- First gear of a reduction train, on the motor's shaft; it turns at up to 9,900 rpm, both ways.
- Shaft: 2.02 mm, plain and hardened. Datum is its free end; distances run toward the motor.
- Mating wheel: steel, 22 teeth, module 0.4, 20° pressure angle, profile shift −0.3, centre distance 6.80 mm. It covers the first 1.25 mm from the datum.
- Room: a bore of 6.5 mm round the shaft. The motor's boss begins at 4.3 mm.
- Torque at stall: 0.058 N m.
- Grease, indoors.
- 50,000 a year.

A centre distance of 6.80 mm at module 0.4 means 34 teeth in all, so the pinion has 12. Unshifted, so few teeth would be undercut; a shift of +0.3 avoids that and matches the wheel's −0.3. The tips then measure 5.84 mm and clear the housing by 0.33 mm.

At stall the teeth carry 0.058 / 0.0024 = 24 N. With a form factor of 0.35 the root sees 24 / (1.25 × 0.4 × 0.35), about 140 MPa, which free-cutting brass stands. It also turns and hobs easily.

Only 1.25 mm of the length meshes, but I make it 3.2 mm long for a longer press seat on the shaft. The bore is reamed to 2.00 mm, for 0.02 mm of press, and chamfered where the shaft enters. There is 1.02 mm of metal between bore and tooth root. The teeth run straight through, so the blank is hobbed located on its bore.

The part in CadQuery (millimetres):

```python
"""Motor pinion."""

import math
import cadquery as cq

EDGE_BREAK = 0.2
REAMED_D = 2
MODULE = 0.4
PRESSURE_ANGLE = 20
SHIFT = 0.3  # pinions plus, wheels minus: the centre distances stay plain
BACKLASH = 0.02  # off each tooth
MOTOR_TEETH = 12
MOTOR_PINION_L = 3.2


def polar(radius, degrees):
    return radius * math.cos(math.radians(degrees)), radius * math.sin(math.radians(degrees))


def tip_d(teeth, shift):
    return MODULE * (teeth + 2 + 2 * shift)


def toothed(teeth, shift):
    """An involute outline with round roots and a tooth on +x."""
    pressure, pitch_r = math.radians(PRESSURE_ANGLE), MODULE * teeth / 2
    base_r, tip_r = pitch_r * math.cos(pressure), tip_d(teeth, shift) / 2
    root_r = pitch_r + (shift - 1.25) * MODULE
    foot_r = root_r + 0.3 * MODULE
    thickness = MODULE * (math.pi / 2 + 2 * shift * math.tan(pressure)) - BACKLASH

    def flank(radius, middle, side):
        roll = math.acos(min(base_r / radius, 1))
        half = thickness / (2 * pitch_r) + math.tan(pressure) - pressure - math.tan(roll) + roll
        return polar(radius, middle + side * math.degrees(half))

    flank_r = base_r + 0.4 * (tip_r - base_r)
    step = 360 / teeth
    outline = cq.Workplane("XY").moveTo(*flank(foot_r, 0, -1))
    for middle in (k * step for k in range(teeth)):
        outline = (
            outline.lineTo(*flank(base_r, middle, -1))
            .threePointArc(flank(flank_r, middle, -1), flank(tip_r, middle, -1))
            .threePointArc(polar(tip_r, middle), flank(tip_r, middle, 1))
            .threePointArc(flank(flank_r, middle, 1), flank(base_r, middle, 1))
            .lineTo(*flank(foot_r, middle, 1))
            .threePointArc(polar(root_r, middle + step / 2), flank(foot_r, middle + step, -1))
        )
    return outline.close()


result = (
    toothed(MOTOR_TEETH, SHIFT)
    .extrude(MOTOR_PINION_L)
    .faces(">Z")
    .workplane(origin=(0, 0, MOTOR_PINION_L))
    .cskHole(REAMED_D, REAMED_D + 2 * EDGE_BREAK, 90)
)
```
